We need 60 a year of a visible cover for one corner of a simulator's base, in a public hall where people step on it; a board beneath takes their weight. Measured from the machine's centre and its deck, in mm, the board's top is at height 204 and its corners lie at about (227, 745), (629, 464), (868, 652), (328, 1031) and (227, 1045), with the inner edge bowed through (480, 587) and the outer through (601, 861); two 3.5 mm screws enter the inner edge at about (320, 693) and (550, 532), at mid-thickness, 11 below its top. Neighbouring covers meet this one at x = 216 and along the line from (630, 450) to (968, 716), and it must hide the deck's edge, which runs from 980 to 1,075 from the centre, without touching the deck.

Sixty covers a year pay for a forming mould but not an injection mould, so I form this one from ABS sheet. The wall is drawn an even 5 mm, since the board does the carrying. But forming stretches the sheet from the 0.32 m² of the cover's outline to about 0.68 m² of top and skirts, so 5 mm sheet would come out at 5 x 0.32 / 0.68 = 2.4 mm on average. It takes 10 mm sheet, which averages 4.7 mm and is thinnest in the corners.

The shape has to leave the mould, so every side spreads downward. The ends lean 1.2 degrees and close to half of a 1 mm seam at the bottom. The inner skirt moves in by 9 to 14 mm over the height, most at the slanting joint. The outer skirt flares much more, by up to 160 mm, and so reaches well past the deck's edge. Outside edges are rounded 9 mm, which keeps the sheet from thinning to a sharp corner and is kind to shins.

The top rests on the board, 209 mm above the deck. I trim the skirt 2 mm clear of the deck, so that the cover seats on the board and never on its rim. Two 4 mm holes in the inner skirt take the screws.

On plain ABS a wet shoe can slip, so I cover the whole flat of the top with self-adhesive anti-slip sheet. It goes on after forming and stops where the rounded edges begin, so that it lies flat and doesn't peel. It adds about 1 mm to the height, and isn't drawn.

CAD program (CadQuery, mm):

```python
"""Right corner."""

import math
import cadquery as cq

LEVELLER_H = 5
BEAM_H = 40
BEAM_TOP = LEVELLER_H + BEAM_H
DECK_T = 6
DECK_Z = BEAM_TOP + DECK_T
SHROUD_WALL, SHROUD_EDGE, SHROUD_DRAFT, SEAM = 5, 9, 1.2, 1
SKIRT_GAP = 2  # left by the trim, so that even the deepest segment seats on its tread, clear of the deck
HIGH_Z = 260
STEP_HALF = 216
JOINT_LINE = ((630, 450), (968, 716))  # where a corner segment meets a side segment
CORNER_INNER = ((742, 733), ((477, 583), (471, 576)), (630, 622))
CORNER_OUTER = ((1055, 1212), ((330, 1040), (345, 1200)), ((606, 868), (650, 1000)), (880, 968))
TREAD_T = 22
SKIRT_SCREWS, SKIRT_SCREW = (0.22, 0.78), (3.5, 25)  # shares of a segment's inner edge, where it is screwed to its tread
TRIM = 3000  # side of the blocks that trim a segment


def on_joint(x, shift):
    """The point at x on the line between a corner and a side segment, moved along y."""
    (x0, y0), (x1, y1) = JOINT_LINE
    return x, y0 + (x - x0) * (y1 - y0) / (x1 - x0) + shift * math.hypot(x1 - x0, y1 - y0) / (x1 - x0)


def end_gap(level, top):
    return SEAM / 2 + (1 - level) * (top - DECK_Z) * math.tan(math.radians(SHROUD_DRAFT))


def corner_plan(level):
    """The points of the outline, at the top (level 0) or at the bottom (level 1)."""
    gap = end_gap(level, HIGH_Z)
    (a, m, d), (b, k, n, c) = [v[level] for v in CORNER_INNER], [v[level] for v in CORNER_OUTER]
    a, b, c, d = (STEP_HALF + gap, a), (STEP_HALF + gap, b), on_joint(c, gap), on_joint(d, gap)
    return a, m, d, c, n, k, b


def plan(level, z, inset):
    """The outline at height z."""
    a, m, d, c, n, k, b = corner_plan(level)
    outline = (
        cq.Workplane("XY", origin=(0, 0, z))
        .moveTo(*a)
        .threePointArc(m, d)
        .lineTo(*c)
        .threePointArc(n, k)
        .lineTo(*b)
        .close()
        .val()
    )
    return outline.offset2D(-inset, "intersection")[0] if inset else outline


def segment_skin(top, wall=0):
    """A segment as a solid block with rounded edges, standing on z = 0; with a wall, the room inside it, lowered so that the skirt keeps its thickness."""
    high = top - DECK_Z
    block = cq.Workplane(obj=cq.Solid.makeLoft([plan(1, -wall / 3, wall), plan(0, high - wall / 3, wall)], True))
    if wall:
        block = block.cut(cq.Workplane("XY", origin=(0, 0, high)).box(TRIM, TRIM, 2 * wall))
    return block.edges().filter(lambda e: e.Center().z > 1).fillet(SHROUD_EDGE - wall)


def skirt_screws(top):
    """The places of the screws in a segment's inner skirt, with z out of it."""
    upper, lower = [
        cq.Edge.makeThreePointArc(*[cq.Vector(*p) for p in corner_plan(level)[:3]]) for level in (0, 1)
    ]
    places = []
    for share in SKIRT_SCREWS:
        a, b = upper.positionAt(share) + cq.Vector(0, 0, top - DECK_Z), lower.positionAt(share)
        out = upper.tangentAt(share).cross(a - b).normalized()
        at = a + (b - a) * ((SHROUD_WALL + TREAD_T / 2) / a.z)
        places.append(cq.Plane(origin=at, normal=out * math.copysign(1, out.z)))
    return places


def make_right_corner():
    """The anti-slip sheet on the flat of its top isn't drawn."""
    part = (
        segment_skin(HIGH_Z)
        .cut(segment_skin(HIGH_Z, SHROUD_WALL))
        .cut(cq.Workplane("XY").box(TRIM, TRIM, 2 * SKIRT_GAP))
    )
    for place in skirt_screws(HIGH_Z):
        # from just outside the skirt
        part = part.cut(
            cq.Workplane(place)
            .workplane(offset=1)
            .circle((SKIRT_SCREW[0] + 0.5) / 2)
            .extrude(-(SHROUD_WALL + 3))
        )
    return part


result = make_right_corner()
```
